Each end of a robot's drive link has a bearing eye that must be closed against dust, and the same cover has to hold the bearing's outer ring in its seat; a robot has two, so 1,000 are needed a year. Counting outward from the eye's machined face, the 80 mm seat holds the outer ring's end at −6 mm, a lock nut of 68 mm diameter reaches +7.4 mm and the pin's end +9 mm, both turning against the cover, and four M5 threads lie on a 96 mm circle. Grease is pumped in on the axis through an M10 × 1 fitting and leaves past a seal at the far side of the bearing.

One turned piece does both jobs. Its spigot is 79.8 mm across and 6.3 mm long, while the ring lies only 6 mm down. The spigot therefore touches first and leaves 0.3 mm under the rim, and the four screws clamp the ring instead of the rim.

That gap would let grease out, so the spigot carries a groove for a 2 mm O-ring, squeezed by a fifth. The inside is 72 mm wide, which clears the nut by 2 mm all round, and its roof stands about 1 mm beyond the pin's end.

C45 keeps the thin spigot stiff: 2.4 mm are left under the groove. The crown is 4 mm thick and tapped M10 × 1 in the middle. Spigot and groove are turned first in one chucking, from a sawn slug, and the mill then drills the 110 mm rim.

CAD program (CadQuery, mm):

```python
"""Link cap. Z points outward; Z = 0 is the rim's underside, 0.3 mm outside the eye's machined face."""

import cadquery as cq

NIP = 0.3
CLEAR = 5.5  # M5
SEAT = 80
CAP = 110
CAP_CIRCLE = 96
CAP_T = 14
CAP_WALL = 4
CAP_PLAY = 0.2
CAP_CORD = 2
GREASE_THREAD = 10  # M10 x 1

# the O-ring is squeezed by a fifth
groove_r, low, high = SEAT / 2 - 0.8 * CAP_CORD, -4.6, -1.6
spigot_r = (SEAT - CAP_PLAY) / 2
bore_r = SEAT / 2 - 4
bottom = -6 - NIP

section = [
    (spigot_r, bottom),
    (spigot_r, low),
    (groove_r, low),
    (groove_r, high),
    (spigot_r, high),
    (spigot_r, 0),
    (CAP / 2, 0),
    (CAP / 2, CAP_T),
    (0, CAP_T),
    (0, CAP_T - CAP_WALL),
    (bore_r, CAP_T - CAP_WALL),
    (bore_r, bottom),
]

piece = cq.Workplane("XZ").polyline(section).close().revolve(360, (0, 0), (0, 1))

# square outside corners broken, save at the groove
piece = piece.faces("<Z").edges().chamfer(0.5)
piece = piece.edges(cq.selectors.RadiusNthSelector(-1)).chamfer(0.5)

piece = (
    piece.faces(">Z")
    .workplane(origin=(0, 0, CAP_T))
    .polarArray(CAP_CIRCLE / 2, 45, 360, 4)
    .hole(CLEAR)
)

# Grease goes in at the middle, through both rows of rollers, and out under the seal, whose lip looks outward.
piece = piece.faces(">Z").workplane(origin=(0, 0, CAP_T)).hole(GREASE_THREAD)

result = piece
```
